- Job: carry a steel sled that slides between two flat steel guides, one above and one below. Two pads sit on its underside and two on its top, one near each end.
- The plates that carry the pads are at least 25 mm thick, and the narrower one is 300 mm wide across the travel. The pads' centres lie 320 mm apart along it.
- Distance from the carrying plate to the guide: 12.7 mm below, 14.7 mm above.
- When the sled pushes off-centre, one pad takes up to 77 kN.
- Speed 10 mm/s, over a stroke of 400 mm, a few times an hour.
- Grinding dust settles on the guides, so no grease.
- Worn pads are changed on site; 16 a year.

Without grease, and with grit about, a plastic that slides dry on steel is the safer choice; bronze would need lubricating. Acetal is stiff enough and is cut from plate, so 16 a year need no mould.

The pad is 280 mm across the travel, nearly the full width of the narrower plate, and 90 mm along it. With 77 kN on about 24,300 mm² of face, the mean pressure is 3.2 MPa, modest for acetal at 10 mm/s. But an off-centre push tips the sled through its 2 mm of play, over the 410 mm between the pads' outer edges. A new pad then bears only on a strip about 23 mm wide at its outer edge, at up to about 24 MPa. Acetal yields at some 65 MPa, so it holds, but that edge wears faster until the pad has bedded in.

It is 12.7 mm thick, which fills the lower gap and leaves 2 mm of play at the top. Two countersunk M8 screws, 180 mm apart, hold it. Their countersinks are 23.9 mm wide at the face, so the heads lie 3 mm deep: that much can wear away before steel meets steel. Their heads face the guide, so the sled comes out before a pad is changed.

The model, in FreeCAD:

```python
"""Sled pad. Slides dry on a steel guide, like the pad of a telescopic boom."""

import FreeCAD as App
import Part
from FreeCAD import Vector

T13 = 12.7
CLEAR = {4: 4.5, 5: 5.5, 6: 6.6, 8: 9, 10: 11, 12: 13.5, 16: 17.5, 20: 22, 24: 25}
LINER_T, WEAR = T13, 3  # the pad's thickness; how far the heads of its screws lie under its face
LINER_SINK = 17.92 + 2 * WEAR
SLED_PAD = (280, 90)
SLED_PAD_BOLTS = (-90, 90)


def sunk_holes(shape, places):
    """For countersunk screws M8; each place has its Z out of the pad."""
    down = Vector(0, 0, -1)
    sink_r = LINER_SINK / 2
    for place in places:
        shape = shape.cut(Part.makeCylinder(CLEAR[8] / 2, LINER_T, place, down))
        # 90 degree countersink: as deep as its radius
        shape = shape.cut(Part.makeCone(sink_r, 0, sink_r, place, down))
    return shape


length, width = SLED_PAD
part = Part.makeBox(length, width, LINER_T, Vector(-length / 2, -width / 2, -LINER_T / 2))
part = sunk_holes(part, [Vector(x, 0, LINER_T / 2) for x in SLED_PAD_BOLTS])

result = part.removeSplitter()
Part.show(result)
```
